In a peristaltic pump's clamp, two springs lift a yoke, two rods hang from it with the pump's track, and a fixed stop above it sets the gap at the rollers. From the middle between the rods, their M5 ends pass up 22.5 mm to each side under nuts of 8 mm across flats; round each, a spring of 10.5 mm outside and 1.8 mm wire presses from below with 127 N, and the stop, a 6.5 mm round lying front to back, bears on the middle. Walls stand 30 mm to each side and 7 mm in front. Bending should change the gap by no more than a few hundredths of a millimetre, and we build 300 pumps a year.

The yoke is a beam pushed up at both ends and held down in the middle, so a flat bar with two holes is enough. It is laser-cut from 5 mm stainless 304 plate, which needs no tooling at 300 a year; the holes are drilled afterwards.

Thickness follows from bending. At the middle the stress is 127 × 22.5 / (10 × 5² / 6) = 69 MPa, and each end rises 127 × 22.5³ / (3 × 193,000 × 104) = 0.024 mm. A 3 mm plate would bend 4.6 times as far, about 0.11 mm, and the gap would follow.

The width of 10 mm carries the springs on the centre line of their wire, 8.7 mm across, and leaves 2 mm to the front wall. At 57 mm long with round ends, the yoke covers the springs lengthwise and clears the side walls by 1.5 mm. The 5.3 mm holes let the M5 threads through with play, so the rods are guided by their own bearings alone.

The part in OpenSCAD (millimetres):

```openscad
// Yoke. The springs hold it under the rods' nuts, with which the maker trims the gap.

$fn = 96;

ROD_X = 22.5;
YOKE_W = 10;
YOKE_T = 5;
YOKE_HOLE = 5.3;
BOTH = [-1, 1];
eps = 0.01;

module drill(places, d, depth) {
    for (p = places)
        translate([p[0], p[1], -eps])
            cylinder(d = d, h = depth + 2 * eps);
}

module yoke() {
    difference() {
        linear_extrude(YOKE_T)
            hull()
                for (s = BOTH)
                    translate([s * (ROD_X + 1), 0])
                        circle(d = YOKE_W);
        drill([for (s = BOTH) [s * ROD_X, 0]], YOKE_HOLE, YOKE_T);
    }
}

yoke();
```
